- Between the body of a toy dog and each swinging front leg is an open gap of 3.1 to 3.5 mm. This part fills it, so that the joint looks like a dark machine joint and hair and fingertips stay out.
- Body side: a round boss of 29 mm radius, flat out to 26 mm. For draft, its face leans in by 1° above and below the axis, so the gap is narrowest at the height of the axis and widest at the top and bottom.
- Leg side: a round housing of 26.5 mm radius.
- Through the middle passes the leg's journal, 22 mm in diameter, on the same axis.
- The leg swings ±15°, about 1.4 times a second. The part carries no load and must not brake the leg.
- 200,000 a year.

Nothing needs to hold this ring: journal, body and leg trap it. So it has no fastening, and goes on before the leg.

It is 2.7 mm wide, which leaves 0.4 mm of end play where the gap is narrowest and 0.8 mm at the top and bottom, and its bore is 22.3 mm for the 22 mm journal. It can float and turn with either neighbour. The outside is 54 mm, just past the leg's housing, so the gap is covered from the side as well.

I mould it in black ABS. A solid ring 2.7 mm thick would cool slowly and sink, so one face is recessed to a web of 1.2 mm between a rim at the bore and one at the outside. The recess is 51 mm across at its floor, which leaves an outer rim 1.5 mm thick at its foot. At 49 mm that rim would be 2.5 mm thick, twice the web, and could sink where it shows. The recess faces the leg and doesn't show. The outer edge on that side is rounded by 1 mm. Everything draws in one direction from a plain two-plate mould.

The model, in CadQuery:

```python
"""Shoulder ring."""

import cadquery as cq

ROOT_R = 0.5
SHOULDER_BOSS_X = 38.5
SHOULDER_R = 26.5
SHOULDER_IN = 41.5
JOURNAL_D = 22


def turned(points):
    """A body of revolution about z through (radius, z) points; a third number rounds that corner."""
    outline = [p[:2] for p in points]
    section = cq.Sketch().polygon(outline + outline[:1])
    for r, z, radius in (p for p in points if len(p) > 2):
        corner = cq.selectors.NearestToPointSelector((r, z, 0))
        section = section.vertices(corner).fillet(radius).reset()
    return cq.Workplane("XZ").placeSketch(section).revolve(360, (0, 0, 0), (0, 1, 0))


radius = SHOULDER_R + 0.5
width = SHOULDER_IN - SHOULDER_BOSS_X - 0.3
edge = 1

bore = JOURNAL_D / 2 + 0.15
ring = turned(
    [
        (bore, 0),
        (radius, 0),
        (radius - 0.1, width, edge),
        (radius - 1.4, width),
        (radius - 1.5, 1.2, ROOT_R),
        (bore + 1.3, 1.2, ROOT_R),
        (bore + 1.2, width),
        (bore + 0.1, width),
    ]
)

result = ring
```
